The box that holds a truck's control screen has a service opening that needs a cover. It is also the coloured face that people see first, so no screws on the front, please.

The box is sheet steel, 720 mm wide, with a flat front and two upright corners of radius 80. Heights count down from its flat top. The opening lies from 18 to 158 down and is 544 wide. A screen frame, 200 wide, begins at 185 and must stay clear.

Three M5 nuts sit in the top, 20 behind the front face, at the middle and 200 to each side. The front's upper edge is 2 mm lower over the middle 524. On the box's sides, push buttons begin 255 behind the front face.

The cover comes off forwards, with a metre of room. Indoor air, hands and shoulders brushing past. 150 a year.

The cover wraps the front and both corners, so it locates itself and needs screws only on top. It is 2 mm DC01, laser-cut, bent and rolled. The sides are parallel with 0.3 mm of gap each, so it slides off forwards.

A flange 520 wide folds back over the box's top and takes the three screws from above. Its bend sits in the lowered part of the front edge.

Over the screen the front reaches 168 down, which laps the opening by 10 and clears the frame by 17. From there the edge slopes outward, and the corners and sides run on to 262 down. The longer corners stiffen the sheet, as nothing fastens it low down.

The sides end 128 behind the front, well short of the buttons. Cut edges are chamfered by 0.3 before the coating, since people brush against them.

The model, in CadQuery:

```python
"""Red cover. x runs forwards and z up: the box, here called housing, has its front face at x = 540 and its top at z = 1870.
The cover is drawn 0.3 ahead of its seat on the front face, and its screw holes with it."""

import cadquery as cq

CLEAR = {3: 3.4, 4: 4.5, 5: 5.5, 6: 6.6, 8: 9, 10: 11, 12: 13.5, 16: 17.5}  # clearance holes, ISO 273
EDGE_BREAK = 0.3  # on the cut edges of the outer plates, where a hand meets them
HOUSING_X1 = 540
HOUSING_Y = 360
HOUSING_R = 80
HOUSING_Z = (1494, 1870)
RED_X, RED_T, RED_GAP, RED_CUT = 412, 2, 0.3, (277, 185, 1702)  # cut: half widths below and above, top
RED_Z = (1608, HOUSING_Z[1] + RED_T)
RED_FLANGE_X, RED_FLANGE_Y, RED_SCREWS = 505, 260, [(520, y) for y in (-200, 0, 200)]  # the cover is screwed to the roof from above


def housing_block(x0, inset):
    y, x = HOUSING_Y - inset, HOUSING_X1 - inset
    return (
        cq.Workplane("XY", origin=(0, 0, RED_Z[0]))
        .polyline([(x0, -y), (x, -y), (x, y), (x0, y)])
        .close()
        .extrude(RED_Z[1] - RED_Z[0])
        .edges("|Z and >X")
        .fillet(HOUSING_R - inset)
    )


def on_rim(edge):
    """True for the edges of the outline and the openings, but not for those across the plate or where a bend begins."""
    x, length = edge.Center().x, edge.Length()
    if abs(length - (RED_Z[1] - RED_Z[0])) < 1e-3:
        return x < RED_X + 1
    if abs(length - 2 * RED_FLANGE_Y) < 1e-3:
        return x < RED_FLANGE_X + 1
    return abs(length - RED_T) > 1e-3


def make_red_cover(edge_break=EDGE_BREAK):
    (wide, narrow, top), face, root = RED_CUT, HOUSING_X1 + RED_GAP + RED_T, RED_Z[1] - 3 * RED_T
    cover = housing_block(RED_X, -RED_T - RED_GAP).cut(housing_block(RED_X, -RED_GAP))

    opening = (
        cq.Workplane("YZ", origin=(HOUSING_X1, 0, 0))
        .polyline([(-wide, RED_Z[0]), (wide, RED_Z[0]), (narrow, top), (-narrow, top)])
        .close()
        .extrude(face - HOUSING_X1)
        .edges("|X and >Z")
        .fillet(15)
    )
    notch = (
        cq.Workplane("YZ", origin=(HOUSING_X1, 0, (root + RED_Z[1]) / 2))
        .rect(2 * (RED_FLANGE_Y + 4), RED_Z[1] - root)
        .extrude(face - HOUSING_X1)
    )
    cover = cover.cut(opening).cut(notch)

    # the flange is bent back over the roof, with an inside radius of RED_T
    flange = (
        cq.Workplane("XZ")
        .moveTo(face, root)
        .lineTo(face, RED_Z[1] - 2 * RED_T)
        .tangentArcPoint((-2 * RED_T, 2 * RED_T))
        .lineTo(RED_FLANGE_X, RED_Z[1])
        .lineTo(RED_FLANGE_X, RED_Z[1] - RED_T)
        .lineTo(face - 2 * RED_T, RED_Z[1] - RED_T)
        .tangentArcPoint((RED_T, -RED_T))
        .lineTo(face - RED_T, root)
        .close()
        .extrude(RED_FLANGE_Y, both=True)
    )
    cover = cover.union(flange)
    if edge_break:
        cover = cover.edges().filter(on_rim).chamfer(edge_break)

    screw_holes = (
        cq.Workplane("XY", origin=(RED_GAP, 0, HOUSING_Z[1]))
        .pushPoints(RED_SCREWS)
        .circle(CLEAR[5] / 2)
        .extrude(RED_T)
    )
    return cover.cut(screw_holes)


result = make_red_cover()
```
